Under each motor of a spraying drone a spray nozzle hangs from a part that also feeds it with liquid at up to 4 bar. Measured down from the arm's axis, the motor cover has a socket of 13.2 mm bore with its mouth at 46 mm and its end at 27 mm, crossed at 37 mm by a horizontal M3 bolt square to the arm; the nozzle has an M10 x 1 stud that enters 9 mm, must be settable to any angle, where a lock nut on the stud holds it against the mounting face, and seals with an 8.1 x 1.6 mm O-ring between the stud's plain 8.4 mm neck and an 11 mm seat; and the hose arrives from the aircraft's side 94 mm down, on an M6 nipple with a 6.5 mm thread and an 11 mm sealing washer. The nozzle's mounting face may lie 105 to 125 mm down, the liquid is farm chemical, and we use 4,000 a year.

Nearly everything here is round about one axis, so I turn it from 18 mm bar in 6061-T6, mill one flat and anodise it.

The top is a 13 mm spigot, 18 mm long, which stops 1 mm short of the socket's end, so the 18 mm shoulder seats on the mouth. A 3.4 mm cross hole takes the bolt.

At the bottom, 111 mm down, an 11 mm seat 2.2 mm deep holds the O-ring, with a small lead-in. The M10 x 1 thread follows above it. Because the ring seals round the neck, and not the thread, the nozzle can stop at any angle; its lock nut then holds it there and closes the seat under the ring.

The hose nipple's washer needs a flat face. A cut 2 mm deep into the 18 mm bar gives a flat 11.3 mm wide, just enough for the 11 mm washer. The M6 port there meets a 4 mm passage down to the nozzle. The passage ends just above the port, so no liquid reaches the motor cover.

The model, in CadQuery:

```python
"""Nozzle rod."""

import cadquery as cq

CLEAR = {3: 3.4, 4: 4.5}
STUB_BOTTOM = -46
STUB_BOLT_Z = -37
ROD_D = 18
ROD_BOTTOM = -111
ROD_PORT_Z = -94
ROD_TOP = -28
ROD_SPIGOT_D = 13
ROD_PASSAGE = 4
ROD_DRILLED = -89
NOZZLE_THREAD_L, NIPPLE_THREAD_L = 9, 6.5  # M10 x 1 and M6
ROD_FLAT = 7
ROD_FLAT_L = 12
NOZZLE_SEAT_D = 11
NOZZLE_SEAT_DEPTH = 2.2


def turned(profile):
    """Revolves rows of (diameter, station) about Z."""
    points = [(d / 2, s) for d, s in profile]
    return cq.Workplane("XZ").polyline(points).close().revolve(360, (0, 0, 0), (0, 1, 0))


def nozzle_seat_rows():
    """The O-ring's seat in the rod's mouth, with its lead-in."""
    return [(NOZZLE_SEAT_D + 0.5, ROD_BOTTOM), (NOZZLE_SEAT_D, ROD_BOTTOM + 0.4), (NOZZLE_SEAT_D, ROD_BOTTOM + NOZZLE_SEAT_DEPTH)]


seat, tapped = ROD_BOTTOM + NOZZLE_SEAT_DEPTH, ROD_BOTTOM + NOZZLE_THREAD_L + 1

tube = turned([
    (0, ROD_TOP),
    (ROD_SPIGOT_D - 1, ROD_TOP),
    (ROD_SPIGOT_D, ROD_TOP - 0.5),
    (ROD_SPIGOT_D, STUB_BOTTOM),
    (ROD_D, STUB_BOTTOM),
    (ROD_D, ROD_BOTTOM + 0.5),
    (ROD_D - 1, ROD_BOTTOM),
    *nozzle_seat_rows(),
    (10, seat),  # M10 x 1 for the nozzle body
    (10, tapped),
    (9, tapped),
    (9, tapped + 1.6),
    (ROD_PASSAGE, tapped + 3.1),
    (ROD_PASSAGE, ROD_DRILLED - 1.2),
    (0, ROD_DRILLED),
])

bolt_hole = (
    cq.Workplane("XZ", origin=(0, 0, STUB_BOLT_Z))
    .circle(CLEAR[3] / 2)
    .extrude(ROD_D, both=True)
)

flat = (
    cq.Workplane("XY", origin=(-ROD_FLAT, 0, ROD_PORT_Z))
    .box(ROD_D - ROD_FLAT, 2 * ROD_D, ROD_FLAT_L, centered=(False, True, True))
    .translate((ROD_FLAT - ROD_D, 0, 0))
)

port = (
    cq.Workplane("XZ", origin=(-ROD_FLAT, 0, ROD_PORT_Z))
    .polyline([
        (0, 0),
        (0, 6 / 2),
        (NIPPLE_THREAD_L + 0.5, 6 / 2),
        (NIPPLE_THREAD_L + 0.5, 5 / 2),
        (NIPPLE_THREAD_L + 2.2, 5 / 2),
        (NIPPLE_THREAD_L + 2.2 + 1.4, 0.3 / 2),
        (NIPPLE_THREAD_L + 2.2 + 1.4, 0),
    ])
    .close()
    .revolve(360, (0, 0, 0), (1, 0, 0))
)

result = tube.cut(bolt_hole).cut(flat).cut(port)
```
